The tuning screw of a horn is earthed, and the contact arm that it pushes is live. This piece goes between them.

- The arm is 0.8 mm spring steel. Its end is rounded, 5 mm wide, with a 2 mm hole at the centre.
- An M3 screw, its flat tip about 2.3 mm across, turns against the piece with 9 N, or about 20 N when screwed two turns in.
- The earthed collar that guides the screw ends 3.9 mm above the arm. The arm must be free to rise 1 mm.
- Below the arm, the earthed diaphragm is 2.7 mm away. The arm must be free to sink 1 mm.
- At least 0.5 mm between screw and arm at all times.
- The piece may not come loose or wear through under vibration.
- Quantity 500,000 a year.

A turning steel tip under steady load calls for a stiff, wear-resistant insulator that can also be fastened to thin strip. Glass-filled PA6 suits. It is moulded as a button with a peg, and the peg is heat staked under the arm.

The head is 5 mm across, as wide as the arm's end, and 2 mm thick. That keeps the screw four times the required distance from live metal, and leaves 1.9 mm to the collar for the arm's 1 mm rise. On a 2.3 mm tip, 20 N is about 5 MPa, low enough that the tip will not sink in.

The peg is 1.8 mm in the 2 mm hole. Its staked end is 3.2 mm across and 0.7 mm high, so it cannot pull through, and about 2 mm remains to the diaphragm.

The part in FreeCAD (millimetres):

```python
"""Insulating button, as staked. Drawn upside down: z = 0 is the arm's upper face, and +Z points down to the diaphragm."""

import FreeCAD as App
import Part
from FreeCAD import Vector

LEAF_W = 5
ARM_T = 0.8
BUTTON_H = 2  # keeps the screw, and so the housing, off the live arm
PEG_D = 1.8
PEG_UPSET_D = 3.2
PEG_UPSET_H = 0.7

button = Part.makeCylinder(LEAF_W / 2, BUTTON_H, Vector(0, 0, -BUTTON_H))
peg = Part.makeCylinder(PEG_D / 2, ARM_T)
upset = Part.makeCylinder(PEG_UPSET_D / 2, PEG_UPSET_H, Vector(0, 0, ARM_T))

result = button.multiFuse([peg, upset]).removeSplitter()
Part.show(result)
```
